Close the outer end of the lock cylinder on an indexing table. Depths are inward from the housing's face:

- Mouth: 25 mm seal seat, 2 deep, then M24x1 to 9.5. O-ring cord 1.5.
- Piston, 22 mm: must stop at 12.5, arriving with up to 240 N. Locked, its face is at 21.5.
- Piston's tail: 6 mm, passes out through the cover, sealed by an O-ring 6 x 1.5.
- Spring: 18 mm outside, wire 1.5, free length 32, 2.87 N/mm. It must push the locked piston with 33 N, and needs at least 10 mm when the piston is drawn back.
- Air, up to 8 bar: enters at about 10 deep, 10 mm off the axis, also with the piston on its stop.
- Sensor tube: 8 mm outside, bonded in from outside; it wants 6 mm of seat or more.

Outside, a sensor holder comes within 3.5 mm of the face. Fitters use hand tools. Indoors, some swarf. 300 a year.

At 8 bar the air pushes on the 25 mm seat with 491 x 0.8 = 393 N. Six millimetres of M24x1 thread carry that easily, so I choose a steel that turns and threads well, 11SMnPb30, blackened against rust.

For 33 N the spring is pressed together by 11.5 mm, to 20.5. Its floor must therefore lie 1 mm inside the housing's face. I sink it in a ring groove 3 mm wide, which also keeps it central. With the piston drawn back it still has 11.5 mm.

The piston stops on a 12 mm boss that reaches 12.5 mm deep. The boss is kept slim so that air can enter round it. It holds the tail's seal in a groove of 8.5 mm, for 17 % squeeze.

The head is 30 mm across and only 3 mm thick, because the sensor holder leaves no room for a hexagon. Four 2.5 mm holes take a pin spanner instead. From outside, a bore of 8 mm, 7 deep, takes the sensor tube.

CAD program (build123d, mm):

```python
"""Lock cover."""

from math import cos, radians, sin
from build123d import *

SEAL_W = 2
SEAL_DEEP = 2.5
UP = (0, 0, 1)
RIGHT = (1, 0, 0)


def steps(z, *rows, inside=False):
    """Section (d, z) of a stepped round from z upward. A row: d, its end, chamfers at its start and end."""
    points, side = [], 2 if inside else -2
    for d, end, *chamfers in rows:
        a, b = (*chamfers, 0, 0)[:2]
        points += [(d + side * a, z), (d, z + a), (d, end - b), (d + side * b, end)]
        z = end
    return list(dict.fromkeys((round(d, 6), round(z, 6)) for d, z in points))


def polar(r, *angles):
    return [(r * cos(radians(a)), r * sin(radians(a))) for a in angles]


SIDE = 180
HALF = SIDE / 2
COVER_D = 30
COVER_T = 3
COVER_PINS = polar(12, 0, 90, 180, 270)
COVER_PIN = (2.5, 2)
LOCK_TIP = 33.5
LOCK_STROKE = 9
TAIL_D = 6
LOCK_BACK = 35
COVER_THREAD, COVER_L, COVER_STOP = 24, 8, HALF - LOCK_TIP - LOCK_BACK - LOCK_STROKE  # M24x1
COVER_OUT = steps(-COVER_T, (COVER_D, 0, 1), (COVER_THREAD, COVER_L, 0, 0.7), (12, COVER_STOP, 0, 0.5))
COVER_GROOVES = [(COVER_THREAD + 1 - SEAL_DEEP, 0, SEAL_W)]
LOCK_SPRING_D, LOCK_WIRE, SPRING_FLOOR, SPRING_GROOVE = 18, 1.5, 1, 3  # 33 N keep the plunger seated without air
SLEEVE_D = 8
SLEEVE_BORE = TAIL_D + 0.2
SLEEVE_SEAT = 4
TAIL_SEAL = 10
COVER_IN = steps(-COVER_T, (SLEEVE_D, SLEEVE_SEAT, 0.3), (SLEEVE_BORE, COVER_STOP), inside=True)
TAIL_GROOVE = (TAIL_D + SEAL_DEEP, TAIL_SEAL - SEAL_W / 2, SEAL_W)


def turn(outside, inside=(), grooves=(), mode=Mode.ADD):
    """Revolves a section about z and cuts its grooves (d, z, width)."""
    inside = inside or [(0, outside[0][1]), (0, outside[-1][1])]
    with BuildSketch(Plane.XZ) as section:
        Polygon(*dict.fromkeys((d / 2, z) for d, z in [*outside, *inside[::-1]]), align=None)
        for d, z, width in grooves:
            with Locations((d / 2, z)):
                Rectangle(5, width, align=Align.MIN, mode=Mode.SUBTRACT)
    return revolve(section.sketch, Axis.Z, mode=mode)


def inner_groove(d, z, width):
    turn(steps(z, (d, z + width)), mode=Mode.SUBTRACT)


def face_groove(middle, width, low, high):
    turn(steps(low, (middle + width, high)), steps(low, (middle - width, high)), mode=Mode.SUBTRACT)


def holes(section, way, *mouths):
    with BuildPart() as tool:
        turn(section)
    add([at(mouth, way) * tool.part for mouth in mouths], mode=Mode.SUBTRACT)


def at(point, way):
    across = Vector(UP).cross(Vector(way)) * way[0] if way[0] else RIGHT
    return Location(Plane(point, x_dir=across, z_dir=way))


def level(places, z):
    return [(x, y, z) for x, y in places]


with BuildPart() as p:
    turn(COVER_OUT, COVER_IN, COVER_GROOVES)
    inner_groove(*TAIL_GROOVE)
    face_groove(LOCK_SPRING_D - LOCK_WIRE, SPRING_GROOVE, SPRING_FLOOR, COVER_L)
    holes(steps(0, COVER_PIN), UP, *level(COVER_PINS, -COVER_T))

result = p.part
```
